We need a tube through the middle of a robot joint. It keeps the cables off the spinning motor shaft, centres the gear's cup and carries the output's angle to an encoder. Measure z from the output flange's inner face.

- Flange: 18 mm bore from z 11 to 16, with a flat floor at z 16. The tube turns with it.
- Gear cup: 24 mm pilot bore, 4.5 mm thick, standing on that floor.
- Motor shaft: 16 mm bore from z 31, up to 2,900 rpm. At z 75.5 to 78.5 it has a 21 mm seat for a lip seal that must close on the tube.
- Encoder ring: 14 mm bore, z 81 to 86.5, held by an M3 set screw.
- Cables: 11.1 mm wide, in a nylon sleeve of 0.4 mm wall, belled 1.8 mm at the flange end.

Grease outside, dry inside, hardly any load. Four a year.

Everything here is round and must share one axis, so I turn it in one piece from 7075 bar, 75.5 mm long. The sleeve needs a 12 mm bore. An outside of 15 mm leaves a 1.5 mm wall, runs 0.5 mm clear of the shaft and suits a stock 15 × 21 × 3 seal.

The foot is 18.06 mm, a press fit in the flange. Above it a step to 23.97 mm lands on the flange's floor, which sets the height, and its rim is the pilot for the gear cup. At the far end the tube drops to 13.97 mm for the encoder ring. Only about 1 mm of wall is left there, so the set screw may only be nipped up.

A 1.8 mm chamfer in the bore's mouth takes the belled sleeve, so the cables bend over no edge. The seal's lip runs on aluminium, which wears sooner than steel. At 2,900 rpm it rubs at 2.3 m/s, and a lip seal wants a track of about 45 HRC; bare 7075 is far softer, so on bare metal the lip would wear a groove and let grease past. The 15 mm outside therefore gets 0.03 mm of hard anodising from z 74 to 80, a skin of about the hardness the lip wants, polished until no turning spiral is left, with the fits masked. Half the skin's thickness grows outward, so I turn that band to 14.97 mm and it finishes at 15 mm. I would check that track whenever the joint is open.

The part in CadQuery (millimetres):

```python
"""Cable tube. Centres the flexspline, shields the cables from the input shaft, and brings the output's angle to the encoder."""

import cadquery as cq

FIT = 0.03
PRESS = 0.06
LEAD_IN = 0.5
CUP_U = 16
CUP_BOSS_T = 4.5
CUP_PILOT_D = 24
TUBE_FOOT_D = 18
TUBE_U = 11
TUBE_D = 15  # finished; the seal's track, z 74 to 80, is hard anodised 0.03 thick and polished, with the fits masked
TUBE_BORE = 12
TUBE_SEAT_D = 14
TUBE_FLARE = 1.8
CODE_RING_U = 81
CODE_RING_TOP = 86.5


def corners(profile):
    """A turned profile of (diameter, z) or (diameter, z, chamfer) as (radius, z) points."""
    points, out = [cq.Vector(p[0] / 2, p[1]) for p in profile], []
    for k, (row, p) in enumerate(zip(profile, points)):
        near = (points[k - 1], points[(k + 1) % len(points)])
        out += [p + (q - p).normalized() * row[2] for q in near] if len(row) > 2 else [p]
    return [(p.x, p.y) for p in out]


def turn(profile):
    return cq.Workplane("XZ").polyline(corners(profile)).close().revolve(360, (0, 0, 0), (0, 1, 0))


CABLE_TUBE = [(TUBE_BORE, TUBE_U, TUBE_FLARE), (TUBE_FOOT_D + PRESS, TUBE_U, 0.3), (TUBE_FOOT_D + PRESS, CUP_U), (CUP_PILOT_D - FIT, CUP_U), (CUP_PILOT_D - FIT, CUP_U + CUP_BOSS_T, LEAD_IN),
              (TUBE_D, CUP_U + CUP_BOSS_T), (TUBE_D, CODE_RING_U, 0.3), (TUBE_SEAT_D - FIT, CODE_RING_U), (TUBE_SEAT_D - FIT, CODE_RING_TOP, 0.3), (TUBE_BORE, CODE_RING_TOP, 0.3)]

result = turn(CABLE_TUBE)
```
